- Closes both roller grooves at one end of a slide table's centre guide, so that a creeping roller row can't leave.
- Datum: middle of the guide's end face, at roller height.
- The end face is 23 wide and reaches from 4.5 below to 7.5 above. The grooves open at its sides, 2.7 above and below the datum at the mouth.
- M3 threads, 6.5 deep, at 5.5 to each side.
- Rails slide past, their faces 12.5 from the middle.
- At the front it enters a 27 x 13.5 window centred 1.25 above the datum. A tool may cover that window 4.5 in front of the guide's end, so screw heads count.
- The table's floor slides past 5 below the datum.
- At the rear the 8.5 wide head of a user's M5 mounting screw passes upwards, its axis 7.5 beyond the guide's end.
- Light pushes from the row; greasy, clean surroundings.
- 6,000 a year.

This is a flat plate with two holes, needed 6,000 times a year, so it is stamped from 304 sheet and then countersunk. The stainless needs no coating.

It is 23 mm wide, flush with the guide's sides, so it covers both grooves and still clears the passing rails by 1 mm. At 9 mm high it reaches well past the groove mouths, and the 1.4 mm corner radii stay outside them. Its lower edge clears the table's floor by 0.5 mm.

The sheet is 2.66 mm thick. The 6.8 mm countersinks go 1.7 mm deep and leave about 1 mm of straight hole under each M3 head. The heads lie flush, which keeps 1.8 mm free in front of the plate when a tool covers the window. At the rear the head of the M5 mounting screw passes the plate with 0.6 mm to spare.

CAD program (OpenSCAD, mm):

```openscad
// Guide stopper.

$fn = 96;
eps = 0.01;

SIDES = [-1, 1];
CLEAR_3 = 3.4;
ROW_Y = 12;
RAIL_GAP = 1;
GUIDE_W = 2 * ROW_Y - RAIL_GAP;
STOPPER_T = 2.66;
STOPPER_H = 9;
STOPPER_R = 1.4;
GUIDE_STOPPER_Y = 5.5;
STOPPER_SINK = 6.8;
width = GUIDE_W;
holes = [for (side = SIDES) side * GUIDE_STOPPER_Y];

module rounded_rectangle(w, h, r) {
    offset(r = r)
        square([w - 2 * r, h - 2 * r], center = true);
}

// 90 degree countersunk through hole, with its top at STOPPER_T
module countersink_hole(d, sink) {
    depth = (sink - d) / 2;
    translate([0, 0, -eps])
        cylinder(h = STOPPER_T + 2 * eps, d = d);
    translate([0, 0, STOPPER_T - depth])
        cylinder(h = depth + eps, r1 = d / 2, r2 = sink / 2 + eps);
}

module plate() {
    difference() {
        linear_extrude(STOPPER_T)
            rounded_rectangle(width, STOPPER_H, STOPPER_R);
        for (x = holes)
            translate([x, 0, 0])
                countersink_hole(CLEAR_3, STOPPER_SINK);
    }
}

plate();
```
